Spilt peroxide is emptied from our robot through a plugged hose, stored in a recess in its side. You design that recess. Datum: the side cover's outer face, at the centre of its 90 mm round opening. The cover is 3 thick.

A lid 88 across and 3 thick closes the opening flush. Two bosses on its back, 13.5 across and 36.25 to each side of the centre, end 6.5 behind the datum. Each has a 10 by 3 magnet flush in its end, which needs a partner.

The hose's spout sits in a grommet made for a 16 hole in a 2 mm wall. With its plug it stands 33 out from that wall and is 18 across. Fingers must reach round it, pull the hose out and push it back. Drips of peroxide will stay inside until wiped. Quantity: 200 a year.

The recess needs a round pocket, a seat for the lid and two magnet pockets in one leak-tight piece that bears peroxide. Printing it in resin does this without a tool.

The pocket is 56 mm across, which leaves 19 mm for fingers all round the spout. Its floor lies 40 mm behind the datum, so the plug ends 4 mm short of the lid's back. The floor is 2 mm thick with a 16 mm hole, as the grommet requires; the side wall is 3 mm.

A flange 110 mm across laps the back of the cover by 10 mm all round for bonding. Inside it a 90 mm step lies 6.5 mm behind the datum, where the lid's bosses land. Pockets 10.2 mm wide and 3 deep put the partner magnets flush with that step, so each pair meets face to face. The flange is 10 mm thick, which leaves 3.5 mm behind them.

The model, in build123d:

```python
"""Drain cup."""

from build123d import *

UNDER = (Align.CENTER, Align.CENTER, Align.MAX)
SIDES = (1, -1)
WALL, GAP = 3, 1
COVER_D = 90
MAGNET_D = 10
MAGNET_T = 3
MAGNET_BOSS = 13.5
CATCH = (33, 26, 10)
CATCH_STEP = 3.5
CUP_D = 56
CUP_FLANGE = 110
CUP_DEEP = 40
LEAD_GROMMET = (12, 16, 19)
TRAY_T = 2


def turned(*profile):
    """A solid of revolution about z through (diameter, z) points."""
    with BuildPart() as piece:
        with BuildSketch(Plane.XZ):
            Polygon(*[(d / 2, z) for d, z in profile], align=None)
        revolve(axis=Axis.Z)
    return piece.part


COVER_MAGNETS = [Pos(side * (COVER_D / 2 - MAGNET_BOSS / 2 - 2 * GAP), 0) for side in SIDES]

seat = -WALL - CATCH_STEP
with BuildPart() as cup:
    add(turned((CUP_FLANGE, -WALL), (COVER_D, -WALL), (COVER_D, seat), (CUP_D, seat), (CUP_D, -CUP_DEEP), (LEAD_GROMMET[1], -CUP_DEEP), (LEAD_GROMMET[1], -CUP_DEEP - TRAY_T),
               (CUP_D + 2 * WALL, -CUP_DEEP - TRAY_T), (CUP_D + 2 * WALL, -WALL - CATCH[2]), (CUP_FLANGE, -WALL - CATCH[2])))
    with Locations(*[place * Pos(0, 0, seat) for place in COVER_MAGNETS]):
        Cylinder(MAGNET_D / 2 + 0.1, MAGNET_T, align=UNDER, mode=Mode.SUBTRACT)

result = cup.part
```
